This housing closes the front of a robot's forearm and holds the gears that drive the wrist. Distances run forward from the forearm's end face.
- Forearm: 200 mm bore, 7 mm deep, twenty M10 threads on a 218 mm circle, and a 6 mm clocking pin 111 mm to one side.
- Wrist reducer at +123 mm: its 200 mm body enters 27 mm. Its flange has matching holes for the twenty screws, and four more for M10.
- Two pinions, 83 mm above and below the axis, each in a pair of 42 mm bearings, 24 mm long together, from +41 back to +17.
- On the axis, a 47 × 12 mm bearing behind +41, and a 32 × 9 mm one from +6 to +15.
- Two keeper plates on the face at +41 hold the pinions' bearings and the 47 mm one, with four M5 screws 17 mm to either side and 50 mm above and below the axis.
- Two 130 mm gear wheels turn on the axis in oil.
- A motor at −56 mm: 110 mm pilot, four M8 on a 130 mm circle. Everything behind −7 mm must pass a 194 mm opening.
- The pinions' shafts leave to the rear, each to a 36 mm coupling behind −8 mm, for which the opening has a 44 mm notch. They and the shaft that the motor drives run in 30 × 7 mm seals, with their backs at +3 mm and, on the axis, at +18 mm.
- Torque 3.4 kN m peak. Weight here loads the elbow. 1,000 a year.

Weight counts at this end of the forearm, so the housing is aluminium A356, sand-cast round a core for the gear room.

The pinion bearings and the 47 mm bearing are all bored from the front, into one floor at +41 mm. Their 83 mm spacing therefore comes from one side of the part. The small tail bearing and the motor's seat are machined from behind.

Twenty 11 mm holes run the whole length of the wall, so one set of long screws clamps reducer and housing to the forearm. At peak torque each carries 3,400 / 0.109 / 20 = 1.6 kN, which friction under an M10 screw holds. Four threads in the front face hold the reducer before that.

A bell behind the floor carries the motor. It is 122 mm square with rounded corners, about 161 mm over them, and passes the opening. Seal seats behind the bearings keep the oil in, and two ports fill and drain it.

The part in build123d (millimetres):

```python
"""Wrist root. X runs forward from the wrist's centre, so the forearm's end face lies at x = -431; y is to the left and z up."""

import math
from functools import cache
from typing import NamedTuple
from build123d import *

A2_OUT, A2_UP = 350, 675
A4_DROP = 41
POSE = {"A1": 0, "A2": -68, "A3": 114, "A4": 0, "A5": -24, "A6": 0}
STOCK = 3  # on machined faces of castings
TIGHT = 0.02
PILOT_PLAY = 0.02  # the pilots of reducers and motors are h6 in seats H6; the seats of one axis are ground in one holding, for want of a large boring head
LEAD_IN = 0.8
PITCH = {3: 0.5, 4: 0.7, 5: 0.8, 6: 1, 8: 1.25, 10: 1.5, 12: 1.75, 16: 2, 20: 2.5, 24: 3}
WAYS = {"+X": (1, 0, 0), "-X": (-1, 0, 0), "+Y": (0, 1, 0), "-Y": (0, -1, 0), "+Z": (0, 0, 1), "-Z": (0, 0, -1)}
CUT = Mode.SUBTRACT


def facing(way, x=0, y=0, z=0):
    """The plane through a point that looks along an axis."""
    return Plane((x, y, z), x_dir=(0, 1, 0) if way[1] == "X" else (1, 0, 0), z_dir=WAYS[way])


def turn(plane, angle):
    return Plane(plane.location * Rot(0, 0, angle))


def shift(plane, u=0, v=0, w=0):
    return Plane(plane.location * Pos(u, v, w))


def polar(radius, angle):
    return radius * math.cos(math.radians(angle)), radius * math.sin(math.radians(angle))


def ring(radius, count, first=None):
    """Evenly spaced points, half a step off the x axis unless the first is given."""
    return [polar(radius, (180 / count if first is None else first) + 360 * k / count) for k in range(count)]


def grid(u, v):
    return [(u, v), (-u, v), (-u, -v), (u, -v)]


def both_sides(half):
    """Corners mirrored about the first axis."""
    return [*half, *((u, -v, *rest) for u, v, *rest in reversed(half) if v)]


def outline(corners, arcs=False):
    """A sketch through corners (u, v); a third number rounds the corner over that length of each side, with a parabola or an arc."""
    spots, bends = [Vector(c[0], c[1]) for c in corners], []
    for k, corner in enumerate(corners):
        sides = [p - spots[k] for p in (spots[k - 1], spots[(k + 1) % len(spots)])]
        backs = [min(corner[2] if len(corner) > 2 else 0, 0.46 * side.length) for side in sides]
        bends.append([spots[k] + side.normalized() * (min(backs) if arcs else back) for side, back in zip(sides, backs)])
    edges = []
    for k, (start, end) in enumerate(bends):
        if start != end:
            edges.append(Edge.make_tangent_arc(start, spots[k] - start, end) if arcs else Edge.make_bezier(start, spots[k], end))
        edges.append(Edge.make_line(end, bends[(k + 1) % len(bends)][0]))
    return Face(Wire(edges))


def panel(u0, u1, v0, v1, corner=0):
    """A rectangle, with corners of that radius."""
    with BuildSketch() as sketch:
        with Locations(((u0 + u1) / 2, (v0 + v1) / 2)):
            RectangleRounded(u1 - u0, v1 - v0, corner) if corner else Rectangle(u1 - u0, v1 - v0)
    return sketch.face()


def slot(length, width, at=(0, 0), angle=0):
    with BuildSketch() as sketch:
        with Locations(at):
            SlotOverall(length, width, rotation=angle)
    return sketch.face()


def pull(sketch, start, end, plane=Plane.XY, mode=Mode.ADD):
    """Extrudes a sketch between two heights over a plane."""
    extrude(plane.offset(start).location * sketch, end - start, dir=plane.z_dir, mode=mode)


def spin(profile, plane=Plane.XY, mode=Mode.ADD):
    """Revolves corners (radius, height) about a plane's normal."""
    revolve(plane.location * Plane.XZ.location * outline(profile, arcs=True), Axis(plane.origin, plane.z_dir), mode=mode)


class Seat(NamedTuple):
    """A round machined face, with the wall that rises from it toward the tool."""
    floor: Plane
    d: float
    height: float
    spigot: float = 0  # diameter left standing in the middle
    mouth: float = 0  # length of a fitting bore, which has a lead-in if it ends in a face


class Pocket(NamedTuple):
    """An oblong machined face, with the wall that rises from it toward the tool."""
    floor: Plane
    length: float
    width: float
    height: float
    corner: float = 10


class Holes(NamedTuple):
    """A pattern of holes into a face: drilled, reamed, or tapped to the length of thread."""
    face: Plane
    at: list
    d: float
    depth: float
    thread: float = 0
    reamed: bool = False
    pitch: float = 0
    point: float = 140

    @property
    def drill(self):
        return round(self.d - (self.pitch or PITCH[self.d]), 2) if self.thread else self.d


def tapped(face, at, d, thread):
    return Holes(face, at, d, thread + 3 * PITCH[d], thread)


def cutter(feature):
    """The room that a seat, a pocket or one hole takes, about z."""
    if isinstance(feature, Pocket):
        return Solid.extrude(panel(-feature.length / 2, feature.length / 2, -feature.width / 2, feature.width / 2, feature.corner), (0, 0, feature.height))
    r = feature.d / 2
    if isinstance(feature, Seat):
        lead = [(r, feature.mouth - LEAD_IN), (r + LEAD_IN, feature.mouth), (r + LEAD_IN, feature.height)] if 0 < feature.mouth < feature.height else [(r, feature.height)]
        profile = [(feature.spigot / 2, 0), (r, 0), *lead, (feature.spigot / 2, feature.height)]
    else:
        core = feature.drill / 2
        thread = [(r, -feature.thread), (core, -feature.thread)] if feature.thread else []
        profile = [(0, 0.5), (r, 0.5), *thread, (core, -feature.depth), (0, -feature.depth - core / math.tan(math.radians(feature.point / 2)))]
    return Solid.revolve(Plane.XZ.location * outline(profile), 360, Axis.Z)


def machine(features):
    """Cuts seats, pockets and holes from the part in hand."""
    tools = []
    for feature in features:
        planes = [shift(feature.face, *at) for at in feature.at] if isinstance(feature, Holes) else [feature.floor]
        tools += [plane.location * cutter(feature) for plane in planes]
    add(tools, mode=CUT)


class Motor(NamedTuple):
    name: str
    square: float
    flange: float
    body: float
    length: float
    pilot: float
    bolt_circle: float
    screw: int
    shaft: int
    shaft_length: float
    stator: float
    rotor: float
    kg: float

    @property
    def bolts(self):
        return ring(self.bolt_circle / 2, 4)


MAIN_MOTOR = Motor("AC servo motor 400 V 5.5 kW 25 N m 22 A, to 5500 rpm, with 24 V brake and resolver", 180, 16, 205, 255, 180, 215, 12, 32, 58, 156, 94, 24)  # IEC flange FF215
WRIST_MOTOR = Motor("AC servo motor 400 V 2.5 kW 8 N m 9 A, to 7000 rpm, with 24 V brake and resolver", 126, 12, 212, 240, 110, 130, 8, 19, 40, 104, 62, 10)  # IEC flange FF130


class Reducer(NamedTuple):
    """Heights run from the carrier's mounting face into the reducer."""
    name: str
    carrier: float
    pilot: float
    body: float
    flange: float
    case_from: float
    flange_from: float
    flange_to: float
    length: float
    carrier_bolts: list
    carrier_screw: int
    case_bolts: list
    case_screw: int
    case_kg: float
    carrier_kg: float


MAIN_BEARING = (13, 16)  # height and width of its section


class Cycloid(NamedTuple):
    """The two stages inside a main reducer."""
    pins: int
    pin_d: float
    throw: float
    plate: float
    disc: float
    bore: float
    crank: float
    module: float
    sun_teeth: int
    crank_teeth: int
    bearing: tuple = MAIN_BEARING

    @property
    def crank_radius(self):
        return self.module * (self.sun_teeth + self.crank_teeth) / 2

    @property
    def hold_from(self):
        return self.plate + 2 * self.disc + 0.6

    @property
    def gear_from(self):
        return self.plate + 2 * self.disc + self.bearing[1] + 14


A2_CARRIER_BOLTS = [polar(120, side + step) for side in (0, 90, 180, 270) for step in (-18, 0, 18)]
NECK_BOLTS = both_sides([polar(77, angle) for angle in (7.5, 22.5, 37.5, 82.5, 97.5, 112.5, 157.5, 172.5)])
WRIST_BOLTS = [p for angle in range(26, 71, 11) for p in grid(*polar(109, angle))]
REDUCERS = {
    "A1": Reducer("hollow two-stage cycloidal reducer 47:1, 4900 N m, tilting moment 20000 N m", 380, 180, 416, 490, 8, 44, 125, 133, ring(160, 18), 16, ring(223, 18, 0), 16, 46, 48),
    "A2": Reducer("two-stage cycloidal reducer 265:1, 5500 N m, tilting moment 19000 N m", 296, 150, 326, 376, 8, 36, 60, 120, A2_CARRIER_BOLTS, 16, ring(176, 16), 12, 17, 33),
    "A3": Reducer("two-stage cycloidal reducer 251:1, 4400 N m, tilting moment 7000 N m", 232, 120, 256, 312, 8, 26, 48, 116, ring(95, 12), 16, ring(142, 16), 12, 11, 18),
    "A4": Reducer("hollow cycloidal reducer 70:1, 1400 N m", 184, 100, 200, 236, 4, 31, 68, 95, NECK_BOLTS, 10, grid(*polar(109, 8)), 10, 5, 14),
    "A5": Reducer("cycloidal reducer 76:1, 1400 N m", 160, 96, 188, 236, 6, 44, 62, 62, ring(62, 12), 10, ring(106, 12), 8, 4.5, 6.5),
    "A6": Reducer("cycloidal reducer 155:1, 800 N m", 136, 80, 156, 200, 3, 11, 29, 60, ring(52, 12), 8, ring(90, 16), 8, 2.8, 5)}
CYCLOIDS = {"A1": Cycloid(46, 12, 2, 40, 20, 98, 70, 2, 60, 60),
            "A2": Cycloid(53, 8, 1.5, 42, 18, 66, 50, 1.5, 17, 85, (20, 24)),
            "A3": Cycloid(50, 7, 1.3, 36, 16, 40, 42, 1.25, 17, 85)}
A4_FACE = -240
A1, A2, A3, A4, A5, A6 = REDUCERS.values()
A1_MODULE, A1_PINION_TEETH, A1_WHEEL_TEETH = 2.5, 21, 115
A1_MOTOR_ANGLE = 135
A1_MOTOR_AT = polar(A1_MODULE * (A1_PINION_TEETH + A1_WHEEL_TEETH) / 2, A1_MOTOR_ANGLE)
WRIST_MODULE, WRIST_PINION_TEETH, WRIST_WHEEL_TEETH = 2, 20, 63
SHAFT_OFFSET = WRIST_MODULE * (WRIST_PINION_TEETH + WRIST_WHEEL_TEETH) / 2
FOREARM_REAR, ROOT_REAR = -195, -431
MOTOR_FACE = {"A1": turn(facing("+Z", *A1_MOTOR_AT, 455), 45), "A2": facing("+Y", A2_OUT, 40, A2_UP), "A3": facing("+Y", y=68),
              "A4": facing("-X", FOREARM_REAR, 0, -A4_DROP - SHAFT_OFFSET), "A5": facing("-X", FOREARM_REAR, 0, -A4_DROP + SHAFT_OFFSET),
              "A6": facing("-X", -487)}
MOTORS = {axis: MAIN_MOTOR if axis in CYCLOIDS else WRIST_MOTOR for axis in POSE}
PILOT_DEPTH = 5
DOWEL = (6, 20)
ONE = [(0, 0)]


def bore(face, d, depth):
    """A fitting bore into a machined face."""
    return Seat(face.offset(-depth), d, depth + 0.5, mouth=depth)


def spigot(d):
    return d - PILOT_PLAY


def bearing_seat(face, d, depth):
    return bore(face, d - TIGHT, depth)


def dowel_hole(face, at):
    return Holes(face, [at], DOWEL[0], DOWEL[1] / 2 + 2, reamed=True)


def motor_seat(axis, face_d):
    face, motor = MOTOR_FACE[axis], MOTORS[axis]
    return [Seat(face, face_d, 30), bore(face, motor.pilot, PILOT_DEPTH), tapped(face, motor.bolts, motor.screw, 2 * motor.screw)]


def oil_hole(face, depth, thread=13):
    """For an M16 x 1.5 plug, DIN 908."""
    return Holes(face, ONE, 16, depth, thread, pitch=1.5)


def oil_port(face, depth, thread=13):
    return [Seat(face, 25, 12), oil_hole(face, depth, thread)]


FOREARM_D = 246
ROOT_DOWEL = (111, 0)
ROOT_FRONT, ROOT_FLOOR = A4_FACE - A4.flange_to, -390
ROOT_FACE, ROOT_INSIDE = facing("+X", ROOT_FRONT), facing("+X", ROOT_FLOOR)
KEEPER_BOLTS = grid(17, 50)
ROOT_PLUGS = [facing("+Y", -368, 118), facing("-Z", -362, 0, -118)]  # filler and drain
PINION_SEAL, A6_SEAL, TAIL_BEARING = ROOT_FLOOR - 38, -413, -425
ROOT_CUTS = [Seat(ROOT_FACE, 256, STOCK + 1), bore(ROOT_FACE, A4.body, 29), tapped(ROOT_FACE, A4.case_bolts, 10, 21),
             Holes(ROOT_FACE, WRIST_BOLTS, 11, ROOT_FRONT - ROOT_REAR + 1),
             Seat(ROOT_INSIDE, 166, STOCK + 1), tapped(ROOT_INSIDE, KEEPER_BOLTS, 5, 14), bearing_seat(ROOT_INSIDE, 47, 12),
             Seat(facing("+X", A6_SEAL), 30, 12), Holes(facing("+X", A6_SEAL), ONE, 24, 16),
             *(cut for side in (-1, 1) for face, seal in [(shift(ROOT_INSIDE, 0, side * SHAFT_OFFSET), facing("+X", PINION_SEAL, 0, side * SHAFT_OFFSET))]
               for cut in (Seat(face, 46, STOCK + 1), bearing_seat(face, 42, 24), Seat(seal.offset(7), 35, 8), Seat(seal, 30, 8), Holes(seal, ONE, 21, 12))),
             Seat(facing("-X", ROOT_REAR), 260, 12, spigot=spigot(A4.body)), dowel_hole(facing("-X", ROOT_REAR), ROOT_DOWEL), *motor_seat("A6", 190),
             Seat(facing("-X", TAIL_BEARING), 46, STOCK + 1), bearing_seat(facing("-X", TAIL_BEARING), 32, 9),
             *oil_port(ROOT_PLUGS[0], 30), *oil_port(ROOT_PLUGS[1], 20, 17)]


@cache
def root_body():
    with BuildPart() as body:
        spin([(0, ROOT_REAR - 5), (FOREARM_D / 2, ROOT_REAR - 5), (120, -349), (118.5, -347), (117.5, ROOT_FRONT + STOCK), (0, ROOT_FRONT + STOCK)], facing("+X"))
        loft([plane.location * panel(-half, half, -half, half, 14) for plane, half in ((facing("-X", ROOT_REAR), 61), (MOTOR_FACE["A6"].offset(STOCK), 59))])
    return body.part


@cache
def root_room():
    """The gear room, and the bell for the A6 coupling"""
    with BuildPart() as room:
        spin([(0, ROOT_FRONT + 10), (97.5, ROOT_FRONT + 10), (96, ROOT_FRONT - 26), (93, ROOT_FRONT - 26), (91, ROOT_FLOOR + 3, 6), (0, ROOT_FLOOR + 3)], facing("+X"))
        for side in (-1, 1):
            spin([(0, ROOT_FRONT + 10), (27, ROOT_FRONT + 10), (24, ROOT_FLOOR + 3), (0, ROOT_FLOOR + 3)], facing("+X", z=side * SHAFT_OFFSET))
            pull(slot(92, 42, (side * 60, 0), 90), -406, ROOT_FLOOR + 10, Plane.YZ)
        spin([(0, TAIL_BEARING - STOCK), (44, TAIL_BEARING - STOCK, 8), (48, -495), (0, -495)], facing("+X"))
    return room.part


with BuildPart() as root:
    add(root_body())
    add(root_room(), mode=CUT)
    machine(ROOT_CUTS)

result = root.part
```
